A spring-applied brake needs the moving plate that its electromagnet pulls back by 0.2 mm and six springs, 174 N together, push onto a friction ring of 35.2 to 42 mm diameter. The magnet's inner pole spans 15.5 to 26.8 mm and its outer pole 41.2 to 52 mm; the springs bear at 23.3 mm radius, 30° to either side of three fixed 4 mm posts, which stand 120° apart at 23.6 mm radius and must guide the plate and take up to 1 N m from it. A 14.5 mm shaft turns through the middle, the housing's bore is 52.1 mm, and 30,000 a year are called for.

The plate is part of the magnetic circuit, so it is low-carbon steel. Flux from the inner pole, 375 mm² of it, spreads outwards through a section of π x 26.8 x 3.8 = 320 mm². Pulling against 174 N needs about 1 T there; half the thickness would need 2 T and saturate.

Three slots open to the rim slide on the posts, with 0.07 mm on each side. 1 N m at 23.6 mm radius is 42 N in all, little for slots of this depth. They end 21.5 mm from the axis, just outside the friction ring, which therefore rubs on an unbroken face.

The outside is 51.4 mm, 0.35 mm clear of the housing, and the 15.5 mm bore clears the shaft by 0.5 mm. Bore and outline with its slots are blanked from sheet. Both faces are then ground, because any error in thickness goes straight into the 0.2 mm gap.

CAD program (build123d, mm):

```python
"""Armature."""

from build123d import *

REAR_BEARING_Z = 104.7  # the magnet body bears here and clamps the outer ring
BRAKE_BORE = 15.5
BODY_L = 24
POLE_Z = REAR_BEARING_Z - BODY_L
BRAKE_GAP = 0.2  # within 0.04: spacers and armature are ground, and the lining is faced on its core
ARMATURE_D = 51.4
ARMATURE_T = 3.8
LINING = (35.2, 42, 4.4)  # bore, outside, over both faces: 1.3 N m at a friction of 0.19, 2 N m at 0.3
ARMATURE_Z = POLE_Z - BRAKE_GAP - ARMATURE_T
SPACER_Z = ARMATURE_Z - LINING[2]
SPACER = (2.6, 4, POLE_Z - SPACER_Z)  # bore, outside, length
GUIDE_W = SPACER[1] + 0.14
SPACER_R = 23.6
BRAKE_LEAD_ANGLE = 76
SPACER_ANGLE = BRAKE_LEAD_ANGLE - 60

with BuildPart() as armature:
    with BuildSketch():
        Circle(ARMATURE_D / 2)
        Circle(BRAKE_BORE / 2, mode=Mode.SUBTRACT)
        with PolarLocations(SPACER_R + GUIDE_W / 2, 3, SPACER_ANGLE):  # slides on the spacers, which take its torque
            SlotCenterToCenter(GUIDE_W, GUIDE_W, mode=Mode.SUBTRACT)
    extrude(amount=ARMATURE_T)

result = armature.part
```
